- Needed: 20 a year, for the sprung drive wheels of an indoor robot.
- Job: holds down the top of a coil spring, guides it, and stops the lever under it at the end of its upward swing.
- Datum: the top of the base plate that it stands on. An M8 x 120 cap screw runs down its axis into a thread in this plate, which is 15 mm thick and of mild steel.
- Spring: Ø30 outside, wire 2.8, standing on the lever. Its upper end must be held 102 mm up.
- Lever: pivots 165 mm to one side of the axis, 17 up. Its top face is level at 27 up, and the sleeve passes through a Ø17 hole in it. It must stop after swinging up by 4°.
- Loads: spring 94 to 146 N; knocks of 1000 N from the lever.

One turned piece can do all three jobs by its steps. I choose 11SMnPb30 bar, which cuts cleanly, and zinc it.

- **Foot, Ø13:** passes the lever's Ø17 hole with 2 mm all round, since the hole tilts and shifts as the lever swings.
- **Stop:** the sleeve steps up to Ø23 at 39.4 mm. The lever's top touches first at the shoulder's far edge, 176.5 mm from the pivot: 17 + 10/cos 4° + 176.5 x tan 4° = 39.4.
- **Guide, Ø23:** fits inside the spring's 24.4 mm with 0.7 to spare a side, so the spring can't bow out.
- **Head, Ø32 x 6:** covers the Ø30 spring and holds it at 102 mm.

The bore is 8.5 mm for the screw, and the length of 108 leaves 12 mm of thread in the plate. A 1000 N knock lands on the shoulder's far edge, 11.5 mm off the axis, and leans 4° toward the pivot. So it lifts the sleeve and tips it too, with 1000 x 11.5 + 70 x 39.4 = 14,300 Nmm at the foot.

A loose screw would have to take this in bending, so it must be tightened to 20 Nm, which clamps the sleeve with about 12.5 kN. To keep the foot's edge (face 56 mm², section modulus 127 mm³) from lifting under knock and spring takes 14,300 x 56/127 + 1146 N = 7.5 kN. The screw's 36.6 mm² then carry a pull of 342 MPa, and at most 31 more in a knock. The screw also bends with the sleeve and takes about a seventh of the tipping, 2,040 Nmm, which adds 66 MPa at its section modulus of 31 mm³; class 8.8 yields at 640. The foot's face sees up to 12,500/56 + 14,300/127 = 336 MPa. Drawn bar yields at about 375, and the plate's mild steel bears about 490 under a clamped face.

The part in CadQuery (millimetres):

```python
"""Spring sleeve. Here z counts from the floor: the top of the base plate, on which the sleeve stands, is at 25. The rocker is the lever."""

import math
import cadquery as cq

BOTTOM = dict(top=25)
ROCKER = dict(pivot=(-95, 42), swing=4, tail_top=52, spring_y=70)
SPRING = dict(outer=30, top=127, head=133, stop_r=11.5)


def cos(angle):
    return math.cos(math.radians(angle))


def tan(angle):
    return math.tan(math.radians(angle))


def spring_sleeve():
    """Its shoulder stops the rocker's tail when the wheel has risen by its travel."""
    s, k, foot = SPRING, ROCKER, BOTTOM["top"]
    x, z = k["pivot"]
    stop = round(z + (k["tail_top"] - z) / cos(k["swing"]) + (k["spring_y"] + s["stop_r"] - x) * tan(k["swing"]), 2)
    return (
        cq.Workplane("XY", origin=(0, 0, foot))
        .circle(6.5).extrude(stop - foot)
        .faces(">Z").workplane().circle(s["stop_r"]).extrude(s["top"] - stop)
        .faces(">Z").workplane().circle(s["outer"] / 2 + 1).extrude(s["head"] - s["top"])
        .faces("<Z or >Z").edges().chamfer(0.5)
        .faces(">Z").workplane().hole(2 * 4.25)
    )


result = spring_sleeve()
```
